A pool cleaner is kept upright under water by a hollow float on a level arm. The float is made as two halves; this is the closed rear one.

- Datum: the seam plane, z = 0, with z along the float's axis to the rear.
- The front half is 73 mm in diameter at the seam, with a raised bead to 74 mm. Its tongue reaches 2 mm past the seam, between diameters 67 and 70.
- The joint must stay watertight for the life of the product.
- Net lift of this half: at least 1.3 N.
- Outside pressure: 0.3 bar, at 3 m depth.
- A cover passes 40 mm below the axis at the seam.
- It bumps into walls and ladders, in chlorinated water and sun.
- 40,000 a year.

Lift asks for a light, closed shell, and the watertight seam asks for a plastic that welds well. HDPE does both, is lighter than water and takes knocks. Plain HDPE turns brittle in the sun, so it is moulded in a black grade with about 2% of carbon black. The half is moulded in a plain two-plate tool parted at the seam.

The shell is 68 mm long and tapers in a smooth egg shape, so that it slides off what it hits. It displaces about 0.20 litres. With roughly 40 g of plastic, that leaves about 1.6 N of lift.

The wall is 3 mm, far more than 0.3 bar needs: 0.03 MPa × 36.5 / 3 is under 0.4 MPa. The seam sets it, because the wall has to divide into the front half's tongue and an outer lip. A recess 2.1 mm deep and 70 mm wide takes the tongue, and a bead to 74 mm thickens the lip round it. The rear end has a round dimple 9 mm deep.

The model, in CadQuery:

```python
"""Head float back."""

import cadquery as cq

THIN = 2.0
HEAD_FLOAT_L = 136
HEAD_FLOAT_R = 36.5
HEAD_FLOAT_WALL = 3


def egg(length, r, end, wall=0.0):
    """Half of a float's outline, from its seam to the radius `end`."""
    rows = [(1, 0), (0.975, 0.25), (0.89, 0.52), (0.72, 0.76), (0.5, 0.91)]
    return [(f * (r - wall), s * (length - wall)) for f, s in rows] + [(end, length - wall)]


def seam_bead():
    return (
        cq.Workplane("XZ")
        .polyline([
            (HEAD_FLOAT_R - 0.8, 0),
            (HEAD_FLOAT_R + 0.5, 0),
            (HEAD_FLOAT_R + 0.45, 1.2),
            (HEAD_FLOAT_R - 0.8, 3),
        ])
        .close()
        .revolve(360, (0, 0, 0), (0, 1, 0))
    )


half, wall = HEAD_FLOAT_L / 2, HEAD_FLOAT_WALL
outer = egg(half, HEAD_FLOAT_R, 9.5)
inner = egg(half, HEAD_FLOAT_R, 9, wall)[::-1]

shell = (
    cq.Workplane("XZ")
    .moveTo(*outer[0])
    .spline(outer[1:], includeCurrent=True)
    .lineTo(7, half)
    .lineTo(6.5, half - 9)
    .lineTo(0, half - 9)
    .lineTo(0, half - 9 - THIN)
    .lineTo(8.4, half - 9 - THIN)
    .lineTo(*inner[0])
    .spline(inner[1:], includeCurrent=True)
    .close()
    .revolve(360, (0, 0, 0), (0, 1, 0))
)
# rounded lip of the neck
shell = shell.faces(">Z").edges(cq.selectors.RadiusNthSelector(0)).fillet(1)

shell = shell.union(seam_bead())
seam_r = HEAD_FLOAT_R - 1.5
shell = shell.cut(cq.Workplane(obj=cq.Solid.makeCone(seam_r, seam_r - 0.025 * 2.1, 2.1)))

result = shell
```
